A clockwise drone propeller has two blades that swing freely for folding. This hub joins them to the motor. Heights are from the top of the motor's bell.

- Mount on the motor: a 6.4 mm post with two lugs, 9.6 x 3.8 mm over both, from 8.6 to 10.1 mm. Its 13 mm foot disc ends at 1.6 mm.
- A spring, 8.2 mm outside, stands on that disc and pushes the hub up with 6 N.
- Fitting: push down 1.2 mm, twist 75 degrees against the way of turning, let go. The motor's 0.11 N m must then tighten the lock, never loosen it.
- The anticlockwise mount, with lugs of 10.8 x 2.6 mm, must not fit.
- Blades: eyes of 10 mm diameter and 2.2 mm thickness turn under the hub, 11 mm from the axis, on rivets with 3 mm shanks. Each pulls outward with 150 N at 7,500 rpm.
- Thrust is 7 N. 200,000 a year.

Strength at low mass, in a shape that two mould halves can form, points to injection-moulded nylon with 30 % glass.

The plate is 3.2 mm thick and 19 mm wide at its waist. A 10.1 x 4.3 mm slot lets the right lugs through and is too short for the others. It stands 75 degrees from the locked position. There the lugs lie in two pockets 0.8 mm deep, and the spring holds the hub up against them. Two small stops on top meet the lugs, so the motor's torque drives them home.

The slot weakens the waist just where the blades pull. Two ribs underneath, 2 mm wide with 0.8 mm root radii, carry the pull past it. Some 39 mm² remain there, so 150 N gives about 4 MPa on average.

The same ribs reach down to 2.8 mm. Pushed by 1.2 mm, they land on the mount's foot and limit the stroke. They also stop the folded blades.

CAD program (CadQuery, mm):

```python
"""Propeller hub CW."""

import math
import cadquery as cq

DRAFT = 1.0
PIVOT_R = 11
BAYONET_T = 1.6
POST_D = 6.4
LUG_Z = 8.6
LUGS = {1: (10.8, 2.6), -1: (9.6, 3.8)}  # span and width for each way of turning: neither passes the slot of the other's hub
HUB_Z, HUB_TOP, HUB_PUSH, HUB_TWIST, HUB_STOP = 6.2, 9.4, 1.2, 75, 11
HUB_WAIST, HUB_RIB, HUB_RIB_Y, HUB_RIB_R = 10, (10.5, 2, 0.9), 6, 0.8  # two ribs with a radius at their roots carry the blades' pull past the lugs' slot
RIVET_R = 1.5  # a blade pulls on its rivet with 150 N at full speed


def tan(degrees):
    return math.tan(math.radians(degrees))


def stack(w, h, r, *levels):
    """One rounded rectangle lofted through levels (z, grow)."""
    rings = [
        cq.Sketch()
        .rect(w + 2 * grow, h + 2 * grow)
        .vertices()
        .fillet(r + grow)
        .moved(cq.Location(cq.Vector(0, 0, z)))
        for z, grow in levels
    ]
    return cq.Workplane("XY").placeSketch(*rings).loft(ruled=True)


def drafted(w, h, r, z0, z1, angle=DRAFT):
    """A prism that has its size at z0 and narrows toward z1."""
    return stack(w, h, r, (z0, 0), (z1, -abs(z1 - z0) * tan(angle)))


hand = -1

span, width = LUGS[hand]
end = PIVOT_R + 4.6
hub = (
    cq.Workplane("XY")
    .workplane(offset=HUB_Z)
    .polyline([(-end, 4.2), (0, HUB_WAIST), (end, 4.2), (end, -4.2), (0, -HUB_WAIST), (-end, -4.2)])
    .close()
    .extrude(HUB_TOP - HUB_Z)
    .edges("|Z and (>Y or <Y)")
    .fillet(8)
    .edges("|Z and (>X or <X)")
    .fillet(4.2)
    .faces(">Z")
    .edges()
    .fillet(0.8)
)

# stops of the push, and of the folded blades
rib = drafted(*HUB_RIB, HUB_Z, BAYONET_T + HUB_PUSH)
hub = hub.union(rib.translate((0, HUB_RIB_Y, 0))).union(rib.translate((0, -HUB_RIB_Y, 0)))
hub = hub.edges(
    cq.selectors.BoxSelector((-6, -7.5, HUB_Z - 0.1), (6, 7.5, HUB_Z + 0.1), boundingbox=True)
).fillet(HUB_RIB_R)

stop = drafted(2.6, 1.6, 0.4, HUB_TOP, HUB_STOP).translate((POST_D / 2 + 1.4, hand * (width / 2 + 0.95), 0))
hub = hub.union(stop).union(stop.rotate((0, 0, 0), (0, 0, 1), 180))

bores = (
    cq.Workplane("XY")
    .circle(POST_D / 2 + 0.15)
    .pushPoints([(-PIVOT_R, 0), (PIVOT_R, 0)])
    .circle(RIVET_R + 0.05)
    .extrude(HUB_STOP)
)
slot = stack(span + 0.5, width + 0.5, 0.6, (0, 0.1), (HUB_Z, 0), (HUB_STOP, 0.07)).rotate(
    (0, 0, 0), (0, 0, 1), -hand * HUB_TWIST
)
seat = (
    cq.Workplane("XY")
    .workplane(offset=LUG_Z)
    .rect(span + 0.4, width + 0.2)
    .extrude(HUB_STOP - LUG_Z)
    .edges("|Z")
    .fillet(0.6)
)

result = hub.cut(bores).cut(slot).cut(seat)
```
